Carries the one ball bearing that steadies the turning head of a camera bracket. All positions are from the bearing's axis, on the top face of the plate below.

- Bearing: 19.05 mm outside, 3.97 mm wide overall, with a flange 20.8 mm across and 0.79 mm thick at its top. Its lower face rests on the plate. Nothing above retains it.
- Radial load: 21 N, in any direction.
- Fixing: four 6-32 screws into the plate at x, y = ±13.47 mm.
- Obstacles: two screw heads, 6.8 mm across and 2.3 mm high, stand on the plate at x = -14, y = ±5 mm.
- Dry indoor use, 0 to 40 °C.
- Quantity: 1,500 a year.

Only the seat keeps this bearing in, so it must not relax. That rules out plastic, and I choose 6061 aluminium. Below its flange the bearing is 3.97 - 0.79 = 3.18 mm wide, exactly 1/8 inch sheet, so the flange lands on the mount as the ring reaches the plate.

The outline is laser-cut: a 24 mm ring with four arms 8.8 mm wide, reaching the screws and trimmed to a 33.6 mm square. The seat is cut undersize, then reamed to 19.03 mm H6. That grips a 19.05 mm bearing by at most 0.02 mm. At the other limits it does not grip at all: a 19.043 mm seat is 0.002 mm too wide for a 19.041 mm ring, and about 0.006 mm too wide at 40 °C, as aluminium grows more than steel. The fit alone can therefore let the bearing out. So I bond the ring in as well: bearing retaining compound, which fills such a gap, goes on the seat before the ring is pressed in. It is kept off the shields, wiped off the underside, and cures before the mount goes on the plate. A small chamfer to 19.4 mm starts the bearing and still leaves a land for the flange.

Two 7.3 mm scallops clear the screw heads by 0.25 mm all round. The ring is thinnest there, at 1.7 mm.

CAD program (OpenSCAD, mm):

```openscad
// Bearing mount.

$fn = 96;

CLEAR = 3.7;                    // passes a 6-32 screw
SERVO_MID = 10;
SERVO_HOLES = [for (x = [-24, 24], y = [-5, 5]) [SERVO_MID + x, y]];      // 48 x 10 pattern
PAN_OD = 19.05;
CHANNEL = 38.1;
SQUARE = CHANNEL / 2 / sqrt(2);
MOUNT_HOLES = [for (x = [-SQUARE, SQUARE], y = [-SQUARE, SQUARE]) [x, y]];
MOUNT_W = 33.6;
MOUNT_T = 3.18;
MOUNT_D = 24;
ARM_W = 8.8;
ARM_R = 3.5;
MOUNT_SEAT = PAN_OD - 0.02;     // reamed H6 on this size, which lies within N7; the bearing is pressed in down to its flange, with retaining compound
SEAT_LEAD_D = 19.4;             // chamfer of the seat
HEAD_RELIEF = 7.3;              // clears two standoff screws

eps = 0.01;

module outline() {
    intersection() {
        offset(r = -ARM_R) offset(delta = ARM_R)
            union() {
                circle(d = MOUNT_D);
                for (angle = [45, -45])
                    rotate(angle) square([2 * MOUNT_W, ARM_W], center = true);
            }
        square(MOUNT_W, center = true);
    }
}

module seat() {
    lead = (SEAT_LEAD_D - MOUNT_SEAT) / 2;
    translate([0, 0, -eps])
        cylinder(h = MOUNT_T + 2 * eps, d = MOUNT_SEAT);
    translate([0, 0, MOUNT_T - lead])
        cylinder(h = lead + eps, r1 = MOUNT_SEAT / 2, r2 = SEAT_LEAD_D / 2 + eps);
}

module mount() {
    difference() {
        linear_extrude(MOUNT_T)
            difference() {
                outline();
                for (i = [0, 1])
                    translate(SERVO_HOLES[i]) circle(d = HEAD_RELIEF);
                for (p = MOUNT_HOLES)
                    translate(p) circle(d = CLEAR);
            }
        seat();
    }
}

mount();
```
